Fresh plastic must be cooled as it leaves either of two nozzles. Design the piece that leads a fan's air round both.

Datum: midway between the nozzle tips, which are 31 mm apart in x; y to the rear, z up. The print lies at z = 0.

- Heater blocks at 290 °C, each 20 mm wide about its nozzle, from y = -16 to 5 and z = 6.5 to 18.5. Keep at least 7 mm away.
- Each hot end, 30 mm wide and from y = -23 to 11, must drop out downward with your part in place. A spanner must reach the blocks from the front.
- The fan is 40 mm square and 10 mm thick, with holes on a 32 mm square. It draws from above.
- The head's mount is overhead at z = 47. Its sides are at x = ±43, with M3 threads at y = 25.5 and 41.5, z = 51.
- The left hot end's leads, 6 mm thick in their sleeve, rise past x = -67, y = -1 at z = 47 and need a rest there.

150 a year.

A hollow, curved passage with four outlets can't be milled, and 150 a year won't pay for a mould. I print it in PA12 powder, which needs no supports inside; loose powder leaves by the fan hole and the outlets.

The air runs in a flat horseshoe 8 mm high with 1.5 mm walls, 4.5 mm above the print. Its inner edge has a 23 mm radius about centres 42 mm apart. That leaves about 8 mm to the hot blocks and lets a hot end drop through. A spanner passes over the horseshoe, whose top is at z = 12.5, onto the upper 6 mm of each block. The 24 mm gap in front wouldn't admit it, as the blocks reach out to x = ±25.5.

Outlets low in the inner wall, two in front and one at each side, aim at the nozzles from several directions.

The fan lies flat on a deck at z = 30, over a funnel, with 7 mm of air above it. Cheeks 3 mm thick rise outside the mount and take two M3 screws each. An arm on the left carries the leads. If it were only as deep as its upright tip, from y = 30.5, it would lie 28.5 mm behind them, so its flat part comes forward to y = 2, where their sleeve touches its front edge. A tie through two 4 mm holes holds them there. The tip stays back between the two cheek screws, or it would bar the driver from the one at y = 25.5. That screw's axis lies 4 mm above the flat part, so a slim driver passes.

PA12 this close to 290 °C relies on the passing air, so it must be tested with the fan off.

The part in FreeCAD (millimetres):

```python
"""Duct."""

import FreeCAD as App
import Part
from FreeCAD import Vector

CLEAR = {3: 3.4, 4: 4.5, 5: 5.5, 6: 6.6}
FEED_MOTOR = 34
CARRIAGE_Y = (-15, 14)
MOUNT_WIDE, MOUNT_BACK, MOUNT_WALL, MOUNT_Z = 86, 6, 3, (617, 625, 668)
MOTOR_FACE = CARRIAGE_Y[0] - MOUNT_BACK - 1 - FEED_MOTOR
FEEDER_BACK = MOTOR_FACE - MOUNT_WALL
FILAMENT_DEEP = 12.5
NOZZLE_Y = FEEDER_BACK - FILAMENT_DEEP
DUCT_Y, DUCT_SPAN, DUCT_RADII, DUCT_Z, DUCT_WALL, DUCT_GAP = -73, 42, (23, 34), (574.5, 582.5, 600), 1.5, 24
PART_FAN_Y, CHEEK, CHEEK_SCREWS_Y = -38, 3, (-46, -30)
LEADS_AT, SLEEVING, TIE_HOLE = (-67, -72.5), 6, 4  # the left hot end's leads, where they pass the arm
FANS = {30: (10, 24, 3.2), 40: (10, 32, 3.4), 80: (25, 71.5, 4.5)}  # size: thickness, hole square, hole
UP = Vector(0, 0, 1)
DOWN = Vector(0, 0, -1)
SIDES = (-1, 1)


def corners(wide, centre):
    return [(centre[0] + i * wide / 2, centre[1] + j * wide / 2) for i in SIDES for j in SIDES]


def block(xs, ys, zs):
    """A box between two values on each axis."""
    size = [abs(b - a) for a, b in (xs, ys, zs)]
    return Part.makeBox(*size, Vector(min(xs), min(ys), min(zs)))


def drill(d, deep, way, *points):
    return [Part.makeCylinder(d / 2, deep, Vector(*p), way) for p in points]


def slot(r, z):
    """A face with round ends, DUCT_SPAN between their centres."""
    x, y = DUCT_SPAN / 2, DUCT_Y
    a, b = Vector(-x, y - r, z), Vector(x, y - r, z)
    c, d = Vector(x, y + r, z), Vector(-x, y + r, z)
    return Part.Face(Part.Wire([
        Part.makeLine(a, b),
        Part.Arc(b, Vector(x + r, y, z), c).toShape(),
        Part.makeLine(c, d),
        Part.Arc(d, Vector(-x - r, y, z), a).toShape(),
    ]))


def rounded_rectangle(wide, deep, r, y, z):
    """A wire centred on (0, y) at height z."""
    x, half = wide / 2 - r, deep / 2 - r
    centres = [(x, y + half), (-x, y + half), (-x, y - half), (x, y - half)]
    arcs = [Part.makeCircle(r, Vector(cx, cy, z), UP, 90 * k, 90 * k + 90) for k, (cx, cy) in enumerate(centres)]
    edges = []
    for k, arc in enumerate(arcs):
        edges += [Part.makeLine(arcs[k - 1].Vertexes[-1].Point, arc.Vertexes[0].Point), arc]
    return Part.Wire(edges)


def make_duct():
    """Leads the part fan's air round both hot ends. The origin is 71.5 behind the brief's datum and 4.5 above it, at the duct's underside. Heights in the constants count from 570 below that datum."""
    inner, outer = DUCT_RADII
    ring, deck = DUCT_Z[1] - DUCT_Z[0], DUCT_Z[2] - DUCT_Z[0]
    screw_z, side = (MOUNT_Z[0] + MOUNT_Z[1]) / 2 - DUCT_Z[0], MOUNT_WIDE / 2

    def passage(off):
        """The horseshoe and the funnel under the fan, off inside their outer faces."""
        height = Vector(0, 0, ring - 2 * off)
        room = slot(outer - off, off).extrude(height).cut(slot(inner + off, off).extrude(height))
        room = room.makeFillet(3.5 - off, [e for e in room.Edges if e.BoundBox.ZLength < 0.1])
        room = room.cut(block((-DUCT_GAP / 2 - off, DUCT_GAP / 2 + off), (DUCT_Y - 2 * outer, DUCT_Y), (0, ring)))
        funnel = Part.makeLoft([
            rounded_rectangle(DUCT_SPAN - 2 - 2 * off, 20 - 2 * off, 4 - off, DUCT_Y + outer + 1, off + 1),
            rounded_rectangle(41 - 2 * off, 40 - 2 * off, 4 - off, PART_FAN_Y, deck - 7),
        ], True)
        return room.fuse(funnel).removeSplitter()

    profile = [(PART_FAN_Y - 20, deck - 7), (PART_FAN_Y + 20, deck - 7), (PART_FAN_Y + 20, deck + 6), (PART_FAN_Y + 13, screw_z + 5), (PART_FAN_Y - 13, screw_z + 5), (PART_FAN_Y - 20, deck + 6)]
    points = [Vector(side, y, z) for y, z in profile]
    cheek = Part.Face(Part.makePolygon(points + points[:1])).extrude(Vector(CHEEK, 0, 0))
    arm_front = LEADS_AT[1] + SLEEVING / 2
    part = passage(0).multiFuse([
        block((-side - CHEEK, side + CHEEK), (PART_FAN_Y - 20, PART_FAN_Y + 20), (deck - 7, deck)),
        cheek,
        cheek.mirror(Vector(0, 0, 0), Vector(1, 0, 0)),
        block((-side - 36, -side), (arm_front, PART_FAN_Y + 5), (screw_z - 7, screw_z - 4)),  # arm, with the leads tied to its front edge
        block((-side - 36, -side - 33), (PART_FAN_Y - 3, PART_FAN_Y + 5), (screw_z - 7, screw_z + 7)),
    ]).removeSplitter()

    part = part.cut(passage(DUCT_WALL))
    cuts = drill(TIE_HOLE, 3, DOWN, *[(LEADS_AT[0] + i * 5, arm_front + 4, screw_z - 4) for i in SIDES])
    cuts += drill(34, 8, DOWN, (0, PART_FAN_Y, deck))
    for i in SIDES:
        cuts.append(block((i * (DUCT_GAP / 2 + 3), i * (DUCT_GAP / 2 + 12)), (DUCT_Y - inner - 4, DUCT_Y - inner + 1), (0, 4)))
        cuts.append(block((i * (DUCT_SPAN / 2 + inner - 2), i * (DUCT_SPAN / 2 + inner + 4)), (NOZZLE_Y - 3, NOZZLE_Y + 9), (0, 4)))
        cuts += drill(CLEAR[3], CHEEK, Vector(i, 0, 0), *[(i * side, y, screw_z) for y in CHEEK_SCREWS_Y])
    cuts += drill(2.3, 7, DOWN, *[(x, y, deck) for x, y in corners(FANS[40][1], (0, PART_FAN_Y))])
    return part.cut(cuts)


result = make_duct()
Part.show(result)
```
